- Seals one side of the ball in a small hand-turned vacuum valve; there is one on each side.
- Datum: ball's centre, distances along the line.
- Ball: 15 in diameter, bore 8, with flat ends 5.7 from the centre when open. The stem turns it by a slot across its top, 3 wide, with its floor 5 from the centre. When shut, the slot runs along the line and crosses both seats.
- Pocket: 17 in diameter, flat end at 9, where a passage of 8 goes on.
- An O-ring, 13 inside and 1.5 thick, seals the seat to the pocket's end and must press it on the ball.
- The stem, 8 in diameter, comes down to the ball between the two seats, square to the line.
- Pressure difference 1 bar either way; air and water vapour at room warmth. The ball turns 90° by hand, without grease.
- 4,000 a year.

The seat must slide on the ball dry and still seal, which suits PTFE. PTFE creeps, though, so it can't be its own spring. I let it float and leave the pressing to the O-ring.

The ring runs from 4.5 to 8.8 mm from the ball's centre. Starting at 4.5 leaves the stem, 4 in radius, half a millimetre clear. Ending at 8.8 leaves 0.2 before the pocket's end, so the seat can move back.

Outside it is 16.9, a sliding fit in the 17 pocket. Its back is stepped down to 13 over the last millimetre. The O-ring sits round that step, in a space 1.2 deep, and is squeezed by a fifth.

The bore is 9, wider than the passage, so the seat never narrows the line. The face is a hollow sphere of 7.5 radius, between radii 4.5 and 6. With the valve shut, the ball's slot passes over its top and leaves only the half millimetre from 4.5 to 5 to seal there, so the bore mustn't grow. Ball face and outside are turned in one chucking, to keep them concentric.

The part in OpenSCAD (millimetres):

```openscad
// Valve seat. z is counted from the ball's centre. It floats: an O-ring in its rebate seals it, and presses it on the ball.

$fn = 96;

SLIP = 0.1;
BALL_D = 15;
VALVE_BORE = 8;
SEAT_D = 17;
SEAT_X = 9;
CAP_RING_H = 1.2;
SEAT_RING_D = 13;

bore = VALVE_BORE / 2 + 0.5;
r = (SEAT_D - SLIP) / 2;
rebate = SEAT_X - CAP_RING_H;
back = SEAT_X - 0.2;

rotate_extrude()
    difference() {
        // Corners are (radius, z).
        polygon([
            [bore, 4.5],
            [r, 4.5],
            [r, rebate],
            [SEAT_RING_D / 2, rebate],
            [SEAT_RING_D / 2, back],
            [bore, back]
        ]);
        circle(d = BALL_D);
    }
```
